A small raised deck covers the radio receiver on top of a drone, and a post at each corner holds it up. The post stands between a 3 mm plate below and the 2 mm deck above, whose faces are 21 mm apart, with an M3 x 8 screw coming through each; the deck's side walls end 3.5 mm from the post's axis in two directions and are 20.8 mm high. Apart from the deck's weight, expect a hand leaning on it with 100 N, outdoors in spray mist.

Even the whole 100 N is nothing for one metal post, so the screws and the room decide its size. Drawn 6061-T6 bar of 6 mm clears the ends of the walls by 0.5 mm and leaves 1.5 mm of metal round an M3 thread. It is cut to length, tapped at both ends and anodised against the mist.

The length is 21 mm, 0.2 mm more than the walls, so the screws clamp deck to post and leave the walls loose in their slots.

Through the 3 mm plate an M3 x 8 screw reaches 5 mm into the post, and through the deck 6 mm. Threads 7 mm deep take both without bottoming. Their core holes go 1.5 mm deeper for the tap, which leaves 4 mm of solid metal in the middle.

The model, in FreeCAD:

```python
"""Deck post."""

import FreeCAD as App
import Part
from FreeCAD import Vector

PITCH = {2.5: 0.45, 3: 0.5, 4: 0.7, 5: 0.8, 6: 1.0}
POST_THREAD = 7
DECK_H = 21
POST_D = 6
Z = Vector(0, 0, 1)


def rod(start, along, d, length):
    return Part.makeCylinder(d / 2, length, start, along)


def bore(part, start, along, d, depth):
    return part.cut(rod(start, along, d, depth))


def tapped(part, start, along, d, depth):
    """A blind thread, with its core hole three pitches deeper."""
    part = bore(part, start, along, d, depth)
    return bore(part, start, along, d - PITCH[d], depth + 3 * PITCH[d])


def make_deck_post():
    part = rod(Vector(0, 0, 0), Z, POST_D, DECK_H)
    part = tapped(part, Vector(0, 0, 0), Z, 3, POST_THREAD)
    part = tapped(part, Vector(0, 0, DECK_H), -Z, 3, POST_THREAD)
    return part


result = make_deck_post()
Part.show(result)
```
